Customers bolt their tools to this part, the robot's last one. Its front must follow ISO 9409-1-160-6-M10: 100 mm recess, six M10 threads and a 10 mm locating hole on a 160 mm circle.

It sits on a reducer whose output face is 104 mm across, lies 30 mm behind the tool face and has twelve M8 threads on a 76 mm circle. For zeroing, an 8 mm pin enters from behind at a radius of 91 mm, opposite the locating hole.

The tool weighs up to 150 kg, with its centre 240 mm ahead of the face and 270 mm off the axis. The reducer can give 1,030 N m for a moment. When the wrist is bent fully, the fork passes close behind: farther than 20 mm behind the tool face, stay within 155 mm diameter.

Expect paint, dust and frequent tool changes. 400 a year.

Threads that see many tool changes call for a strong steel, so the flange is turned from 42CrMo4, drilled, reamed, tapped and blackened.

The fork decides the outline. The rim for the tool is 200 mm in diameter but only 18 mm thick, and behind it a hub of 140 mm reaches back to the reducer. Both stay inside the given room. The M10 threads run right through the rim, which gives them its full 18 mm.

At the back a recess of 104 mm, 4 mm deep, centres the flange on the reducer's output. At the front the 100 mm recess is 17 mm deep. A web of 13 mm remains between them for the twelve M8 screws, and their 8 mm heads disappear in the recess with 9 mm to spare for a tool's spigot.

The zeroing hole is reamed 13 mm deep into the rim's rear face. A 40 mm hole passes through the middle.

The model, in FreeCAD:

```python
"""Tool flange. Its hub's rear edge lies at z = 0, the reducer's output face at z = 4 and the tool face at z = 34."""

import math
import FreeCAD as App
import Part
from FreeCAD import Vector


def polar(r, angle):
    return r * math.cos(math.radians(angle)), r * math.sin(math.radians(angle))


def ring(circle, count, start=0):
    return [polar(circle / 2, start + k * 360 / count) for k in range(count)]


GAUGE_PIN = 8
GAUGE_R = 91
LEAD_IN = 0.5
CLEAR = {8: 9}
OUTPUT = 104
OUTPUT_SCREWS = (8, 76, 12)  # size, circle, count
FLANGE_HUB = (140, 16)  # behind the rim, which so clears the fork when the wrist is bent fully
RIM = (200, 18)
BORES = [(OUTPUT, 4), (40, 13), (100, 17)]  # ISO 9409-1-160-6-M10
TOOL_SCREWS = ring(160, 6, start=30)
TOOL_PIN = (80, 0)


def turn():
    """Revolves the flange, with a lead-in at each free edge."""
    hub, rim = FLANGE_HUB[0] / 2, RIM[0] / 2
    seat, middle, recess = [d / 2 for d, _ in BORES]
    back = FLANGE_HUB[1]
    top = back + RIM[1]
    output = BORES[0][1]
    floor = output + BORES[1][1]
    section = [
        # outside, from z = 0 up
        (hub - LEAD_IN, 0), (hub, LEAD_IN), (hub, back),
        (rim - LEAD_IN, back), (rim, back + LEAD_IN),
        (rim, top - LEAD_IN), (rim - LEAD_IN, top),
        # inside, from the tool face down
        (recess + LEAD_IN, top), (recess, top - LEAD_IN), (recess, floor),
        (middle + LEAD_IN, floor), (middle, floor - LEAD_IN),
        (middle, output + LEAD_IN), (middle + LEAD_IN, output),
        (seat, output), (seat, LEAD_IN), (seat + LEAD_IN, 0),
    ]
    points = [Vector(r, 0, z) for r, z in section]
    face = Part.Face(Part.makePolygon(points + points[:1]))
    return face.revolve(Vector(0, 0, 0), Vector(0, 0, 1), 360)


def ream(d, depth, mouth, way):
    """A reamed hole from `mouth` along `way`. The drilled hole under it ends in the drill's point."""
    r, deep = (d - 0.3) / 2, depth + 1
    tip = r * math.tan(math.radians(31))
    hole = Part.makeCylinder(d / 2, deep, mouth, way)
    return hole.fuse(Part.makeCone(r, 0, tip, mouth + way * deep, way))


def make_tool_flange():
    up, down = Vector(0, 0, 1), Vector(0, 0, -1)
    size, circle, count = OUTPUT_SCREWS
    holes = [Part.makeCylinder(CLEAR[size] / 2, 14, Vector(x, y, 17), down) for x, y in ring(circle, count)]
    holes += [Part.makeCylinder(10 / 2, 18, Vector(x, y, 34), down) for x, y in TOOL_SCREWS]
    holes.append(ream(10, 12, Vector(*TOOL_PIN, 34), down))
    holes.append(ream(GAUGE_PIN, 12, Vector(-GAUGE_R, 0, FLANGE_HUB[1]), up))
    return turn().cut(holes)


result = make_tool_flange()
Part.show(result)
```
